When a moving machine carriage overruns, its 10 mm end plate meets a hydraulic buffer that is fixed to the bed. The plate hangs below the carriage's base and would fold. Something behind it must carry the blow into the base.

- Datum: the bed's surface, and the end plate's inner face.
- The base plate's underside is 60 mm above the bed.
- The buffer's axis is 24 mm above the bed; its head is 35 mm in diameter.
- The buffer takes 2,500 J in a stroke of 75 mm.
- The part must stay at least 5 mm above the bed, which the carriage runs over.
- Free room: 40 mm to each side of the buffer's axis, and 200 mm inward from the end plate.
- It may be hit many times and must not need setting.
- Six in each machine, 72 a year.

The buffer pushes with 2,500 / 0.075 = 33 kN, 36 mm below the base. That is 1.2 kNm. A 150 mm wide strip of the end plate alone would see 1.2 x 10⁶ / 2,500 = 480 MPa, twice what S235 bears.

So a solid block stands behind the plate, welded to it and to the base. It is flame-cut from 40 mm plate, which covers the 35 mm buffer head. Its face runs from 6 to 60 mm above the bed and takes at most 33,000 / (0.785 x 35²) = 34 MPa, behind the buffer head. S235 bears that easily.

The blow also tries to turn the block out of the base. A length of 120 mm along the base brings that couple down to 1,200 / 0.12 = 10 kN. Less depth is needed away from the blow, so the underside is level for 30 mm and then slopes up until 20 mm is left at the far end.

CAD program (CadQuery, mm):

```python
"""Striker. x runs inward from the end plate's inner face and y upward from the bed; the buffer's axis lies in the plane z = 0."""

import cadquery as cq

GUIDE_H = 60
STRIKER_L, STRIKER_T = 120, 40
CARRIAGE_GAP = 6

result = (
    cq.Workplane("XY")
    .polyline([(0, CARRIAGE_GAP), (30, CARRIAGE_GAP), (STRIKER_L, GUIDE_H - 20), (STRIKER_L, GUIDE_H), (0, GUIDE_H)])
    .close()
    .extrude(STRIKER_T / 2, both=True)
)
```
